- Side piece of a prosthetic wrist's collar. It clamps one of the two steel posts that carry the hand, and comes off to release it.
- Datum: centre of the collar's top, z = 0; X toward the clamped post.
- Post: 7.9 mm diameter at x = 12.5, 20 mm deep in the collar, with a groove 3.4 mm wide and 6 mm in diameter centred at z = -15.
- Collar: ends in a flat face at x = 12.3 that holds half of the post's bore, 8.2 mm in diameter. M3 threads at y = ±22, z = -20, along X.
- The collar's skin, which this piece completes, tapers from 73 x 64 mm (X by Y) at z = -32 to 58 x 49 mm at the top.
- Load: the wrist's 0.9 N m of twist over posts 25 mm apart, 36 N, and the hand with a 0.5 kg bottle hanging from the posts.
- 30 a year.

A printed bore is never a tight fit on a steel post, so the joint has to clamp. The cap's flat face stands at x = 12.7, which leaves a seam of 0.4 mm to the collar. The bore is 0.3 mm larger than the post, so the screws close on the post before the seam shuts.

Friction alone shouldn't carry a hanging hand. A bead 3 mm high lies in the post's groove and holds it by shape, with 0.2 mm of room above and below. The bead's own bore is 6.6 mm. One of 6.2 mm would meet the groove's floor 0.05 mm before the cap's bore meets the post, and the screws would clamp on the bead instead of the bore. With 6.6 mm, 0.15 mm is left at the groove's floor once the post is clamped, and the bead still reaches 0.8 mm into the groove.

The two M3 screws stand 22 mm to either side of the post, with 2.8 mm of material under their heads. Their 6.6 mm seats run out through the skin, so a screwdriver reaches them from outside.

The outside carries on the collar's taper, with a 3 mm radius at the top. The cap is PETG, printed on its underside, so that the post's bore stands upright and stays round.

The part in CadQuery (millimetres):

```python
"""Collar cap. The centre of the collar's top, the brief's datum, lies at z = 352.5 here."""

import cadquery as cq

LEAD = 0.4  # lead-in chamfer
M3_CLEAR = 3.4
COLLAR = [(320.5, 36.5, 32), (352.5, 29, 24.5)]
COLLAR_Z, COLLAR_TOP, COLLAR_EDGE = COLLAR[0][0], COLLAR[1][0], 3
CROSS_Y, CROSS_Z, CROSS_SEAT = 22, 332.5, 15.5
POST_X = 12.5
POST_D = 8
POST_L = 20
POST_GROOVE_Z, POST_GROOVE_W, POST_GROOVE_D = -15, 3.4, 6
SIDES = (-1, 1)


def collar_body():
    (z0, a0, b0), (z1, a1, b1) = COLLAR
    body = (
        cq.Workplane("XY", origin=(0, 0, z0))
        .ellipse(b0, a0, rotation_angle=90)
        .workplane(offset=z1 - z0)
        .ellipse(b1, a1, rotation_angle=90)
        .loft(combine=True)
    )
    body = body.faces(">Z").edges().fillet(COLLAR_EDGE)
    body = body.faces("<Z").edges().chamfer(LEAD)
    # The right post's hole is printed with play, which the cap takes up
    body = (
        body.copyWorkplane(cq.Workplane("XY", origin=(POST_X, 0, COLLAR_TOP)))
        .cskHole(POST_D + 0.2, POST_D + 2 * LEAD, 90, POST_L)
    )
    seats = (
        cq.Workplane("YZ", origin=(CROSS_SEAT, 0, CROSS_Z))
        .pushPoints([(side * (CROSS_Y + 5), 0) for side in SIDES])
        .slot2D(10 + 6.6, 6.6)
        .extrude(25)
    )
    screws = (
        cq.Workplane("YZ", origin=(POST_X, 0, CROSS_Z))
        .pushPoints([(side * CROSS_Y, 0) for side in SIDES])
        .circle(M3_CLEAR / 2)
        .extrude(10)
    )
    return body.cut(seats).cut(screws)


# a bead that lies in the right post's groove
bead = (
    cq.Workplane("XY", origin=(POST_X, 0, COLLAR_TOP + POST_GROOVE_Z - POST_GROOVE_W / 2 + 0.2))
    .circle((POST_D + 1) / 2)
    .circle((POST_GROOVE_D + 0.6) / 2)  # clear of the groove's floor, so that the cap's bore clamps the post
    .extrude(POST_GROOVE_W - 0.4)
)

# The cap is the part of the collar in front of the posts' plane
behind = cq.Workplane("XY", origin=(-50, -40, COLLAR_Z - 1)).box(
    50 + POST_X + 0.2, 80, COLLAR_TOP - COLLAR_Z + 2, centered=False
)
cap = collar_body().union(bead).cut(behind)

result = cap
```
